- Takes 2.5 W from a radio module inside a closed drone hull and gives it to a fan's air stream.
- Datum: centre of this part's underside; x across, y aft, z up; mm.
- Module: 20 x 22, centred, its top at z = −0.4.
- Between them lies a gap pad, 18 x 20 x 1, 3 W/mK, which works best pressed to three quarters of its thickness.
- Four spacers, 4 across, support the underside at (±15, ±9). M2 screws with 3.8 heads pass down into them.
- A 20 x 20 fan sits above, its inlet at z = 6.8. Air arrives from the front and the rear.
- Room: x ±19; y −16 to 13, between connectors.
- Still air round the aircraft up to 45 °C. Mass counts.
- 300 pieces a year.

Air comes along y, so the fins run along y and the section is constant: an extrusion in 6063-T6, sawn to 24 and drilled. A year's parts use 300 x 24 mm = 7.2 m of profile plus saw cuts. Black anodising finishes it.

- **Pad gap:** the outer 5 mm of each side are feet, and the middle is 0.35 higher. With the module 0.4 below, the pad is held at 0.75, whatever the screws' torque. It then costs 2.5 W x 0.00075 / (3 x 0.00036) = 1.7 K.
- **Base:** 35 wide and 1.5 thick, so that it reaches all four spacers.
- **Fins:** seven, 1 thick and 5 high at 3.4 pitch, ending 0.3 under the fan. They span 21.4, about the fan's width, and leave the screw heads free.
- **Holes:** four of 2.2 through the feet.

The model, in FreeCAD:

```python
"""Heat sink."""

import FreeCAD as App
import Part
from FreeCAD import Vector

SIDES = (1, -1)
RADIO_SCREWS = [(15, 46), (15, 64)]
STACK_HOLE = 2.2
MODULE_Y = 55
SINK, SINK_FOOT, FINS, FIN, FIN_PITCH = (35, 24, 1.5), (5, 0.35), 7, (1, 5), 3.4  # its feet leave the pad three quarters of its thickness


def both(points):
    """The places on the left, and their mirror images on the right."""
    return [(s * p[0], *p[1:]) for p in points for s in SIDES]


def post(places, d, z):
    """Upright cylinders between two heights: bosses, or the holes in them."""
    return [Part.makeCylinder(d / 2, z[1] - z[0], Vector(x, y, z[0])) for x, y in places]


def sink_section():
    """The heat sink's profile, in (x, z)."""
    width, _, base = SINK
    fins = [(k - (FINS - 1) / 2) * FIN_PITCH for k in range(FINS)]
    comb = [p for x in fins[::-1] for p in ((x + FIN[0] / 2, base), (x + FIN[0] / 2, base + FIN[1]), (x - FIN[0] / 2, base + FIN[1]), (x - FIN[0] / 2, base))]
    inner, step = width / 2 - SINK_FOOT[0], SINK_FOOT[1]
    return [(-width / 2, 0), (-inner, 0), (-inner, step), (inner, step), (inner, 0), (width / 2, 0), (width / 2, base), *comb, (-width / 2, base)]


points = [Vector(x, -SINK[1] / 2, z) for x, z in sink_section()]
profile = Part.Face(Part.makePolygon(points + points[:1]))
sink = profile.extrude(Vector(0, SINK[1], 0))
sink = sink.cut(post([(x, y - MODULE_Y) for x, y in both(RADIO_SCREWS)], STACK_HOLE, (0, SINK[2])))

result = sink
Part.show(result)
```
